Please design the blade that a nailer's ram pushes down on each cleat.

Distances are downward from the centre of its pocket in the ram, with the ram at rest. The pocket is 1.5 deep: a 13.2 mm round, with a 10.2 mm slot leading down from it to the ram's end at 17. A flat steel wall closes it.

The blade enters a channel 10.6 wide and 1.8 deep, whose top is at 89.5 and whose flared mouth ends at 93.5. The cleat's head, 9.5 wide and 1.6 thick, has its top at 96. The next cleat waits against this one, 0.2 inside the channel's magazine side.

The ram travels 67. At the end the cleat's head must lie about 1.5 beyond the nose corner, which is at 160.5. Force reaches 3 kN; the cleat meets wood after 15 of travel. 4,000 a year.

The length comes from both ends of the stroke. A tip 95 mm below the pocket's centre starts 1 mm above the cleat and ends 95 + 67 - 160.5 = 1.5 mm past the nose. At rest it is already inside the straight channel.

The blade is 10 mm wide and 1.5 mm thick, filling the pocket's depth and leaving 0.3 mm in the channel. Its 13 mm round head takes the ram's push: 3,000 / (13 · 1.5) = 154 MPa. The head's shoulders pull the blade back up.

When the cleat meets wood, 58 mm is free between ram and channel: 4π² · 210,000 · 2.8 / 58² = 6.9 kN to buckle. A jam at the very top leaves 72 mm free, with the tip barely guided, and could bend it at about 2.3 kN, which I accept.

A 15° bevel on the magazine side leaves a 1 mm land at the tip and pushes the next cleat back. O1 tool steel sheet, cut, hardened to 54 HRC and ground.

The part in OpenSCAD (millimetres):

```openscad
/*
Driver blade.

The origin is the centre of the round head, which lies at the pocket's centre; the blade runs down along -Y, and +Z faces the magazine.
FLOOR, RAM_END and BLADE_TIP are heights above the nose corner, with the ram at rest.
*/

$fn = 96;

STROKE = 67;
WASHER_T = 5;
FLOOR = 71.5;
RAM_END = FLOOR + WASHER_T + STROKE;  // the ram's lower end at rest; a full stroke ends a rubber washer's thickness above the floor of the ram's bore
BLADE_W = 10;
BLADE_T = 1.5;
BLADE_HEAD_D = 13;
BLADE_AT = 17;
// the bevel pushes the second cleat back
BLADE_LAND = 1;
BLADE_BEVEL = 15;
BLADE_TIP = 65.5;
BLADE_L = RAM_END + BLADE_AT - BLADE_TIP;
NECK_R = 1;

eps = 0.01;

module bevel() {
    bevel_run = (BLADE_T - BLADE_LAND) / tan(BLADE_BEVEL);
    eps_run = eps / tan(BLADE_BEVEL);
    rotate([90, 0, 90])
        linear_extrude(2 * BLADE_W, center = true)
            polygon([
                [-BLADE_L - eps_run, BLADE_LAND - eps],
                [-BLADE_L + bevel_run + eps_run, BLADE_T + eps],
                [-BLADE_L - eps_run, BLADE_T + eps]
            ]);
}

module blade() {
    difference() {
        linear_extrude(BLADE_T)
            // round the inner corners where the blade meets the head
            offset(r = -NECK_R) offset(delta = NECK_R) {
                circle(d = BLADE_HEAD_D);
                translate([-BLADE_W / 2, -BLADE_L]) square([BLADE_W, BLADE_L]);
            }
        bevel();
    }
}

blade();
```
